- Keeps four live straps apart, and away from the steel, where they pass through the plug-in window of a 480 V switch. Test 2,200 V for 60 s; at least 5.5 clearance; IP20.
- Datum: the window's lower corner away from the handle, on the outer face of the box's back. y toward the handle, z up, depth into the box (mm).
- Window: 104 wide, 99 high; the upper handle-side corner is cut by 28.
- Straps: 13 wide, 3 thick, centred at (24.5,76.5), (75.5,57.5), (24.5,38.5), (75.5,19.5). Between depths 2 and 10 the first two step 4 toward the handle, the third 4 away. At depth 16 the first three turn up, the last down, with inside radius 3.
- Behind it: base ribs at depth 16. In front: a fibre sheet at 2.5, cut to suit.
- Contact jaws begin 5 outside the back.
- 40 °C, warm copper. 3,000 a year.

Copper at 480 V passes close to earthed steel here, and dust will settle on whatever separates them. The block is compression-moulded from BMC, a glass-filled polyester that resists tracking and does not soften on warm straps.

- **Cells.** Each strap stands in its own cell, 16 mm deep. On the busway side, a leak from one strap to the next must climb one wall and go down the other side: over 32 mm.
- **Walls.** 2.5 mm between cells and a 3 mm floor. Three more cells are empty; solid plastic there would cure slowly and unevenly.
- **Slots.** The floor's slots are 6.6 mm high, room for a strap and its bend. They are 17.6 mm wide where the strap steps aside and 13.6 where it does not.
- **Nose and shoulder.** The nose stands 3 mm out of the back, 2 mm short of the jaws. The wider block behind it is held between fibre sheet and base ribs, without screws.
- **Moulding.** The outer sides and the cells have 0.5° of draft; the slots, 3 mm deep, are straight. There are no undercuts.

CAD program (CadQuery, mm):

```python
"""Jaw insulator. X, Y and Z are the brief's y, z and depth; the brief's datum lies at (-27, 329, 0)."""

import math
import cadquery as cq

SHEET = 1.5
JAWS = [((-2.5, 48.5)[i % 2], 405.5 - 19 * i) for i in range(4)]
JAW_W = 13
BAR_T = 3
STRAP_X = 16
STRAP_STEP = 4
LINER_T, GRID_FLOOR, GRID_OUT = 1, 3, 3
GRID = [(-6, 330.5), (50, 330.5), (61.5, 340), (61.5, 405), (57.5, 405), (57.5, 411), (54, 411), (54, 406),
        (22, 406), (22, 413.7), (-23.5, 413.7), (-23.5, 362), (-9.5, 362), (-9.5, 358.5), (-6, 358.5)]
DRAFT = 0.5


def span(x0, x1, y0, y1):
    """Rectangle between its edges."""
    return [(x0, y0), (x1, y0), (x1, y1), (x0, y1)]


def level(z):
    return cq.Workplane("XY", origin=(0, 0, z))


def drafted(points, top, bottom):
    """Block that narrows downwards by the draft, with sharp corners."""
    upper = cq.Wire.makePolygon([cq.Vector(x, y, top) for x, y in points], close=True)
    inset = (top - bottom) * math.tan(math.radians(DRAFT))
    lower = upper.offset2D(-inset, "intersection")[0].translate(cq.Vector(0, 0, bottom - top))
    return cq.Workplane(obj=cq.Solid.makeLoft([upper, lower], True))


STRAPS = dict(B=(JAWS[0], STRAP_STEP, 1), A=(JAWS[1], STRAP_STEP, 1), C=(JAWS[2], -STRAP_STEP, 1), N=(JAWS[3], 0, -1))
GRID_CELLS = [
    [(19.5, 374), (19.5, 411), (-20.5, 411), (-20.5, 395), (-10.5, 395), (-10.5, 374)],
    [(-24.5, 374), (-13, 374), (-13, 392.5), (-24.5, 392.5)],
    [(22, 374), (59.5, 374), (59.5, 395), (55.5, 400), (55.5, 411), (22, 411)],
    [(-6.5, 356), (59.5, 356), (59.5, 371.5), (-15, 371.5), (-15, 364), (-6.5, 364)],
    [(-3.5, 348.5), (36, 348.5), (40, 341.5), (58, 341.5), (58, 353.5), (-3.5, 353.5)],
    [(18.5, 333), (48, 333), (48, 339), (38.5, 339), (34.5, 346), (18.5, 346)],
    [(-3.5, 333), (16, 333), (16, 346), (-3.5, 346)]]


def strap_slots():
    """Room for the straps and their bends."""
    slots = level(STRAP_X)
    for (y, z), step, way in STRAPS.values():
        slots = (slots.moveTo(y + step / 2, z + way * BAR_T / 2)
                 .rect(JAW_W + abs(step) + 0.6, 2 * BAR_T + 0.6))
    return slots.extrude(-GRID_FLOOR)


floor = STRAP_X - GRID_FLOOR
block = drafted(span(-27.5, 66, 327, 414), STRAP_X, SHEET + LINER_T)
block = block.union(drafted(GRID, SHEET + LINER_T, -GRID_OUT))
for cell in GRID_CELLS:
    block = block.cut(level(-GRID_OUT).polyline(cell).close().extrude(floor + GRID_OUT, taper=DRAFT))
block = block.cut(strap_slots())

result = block
```
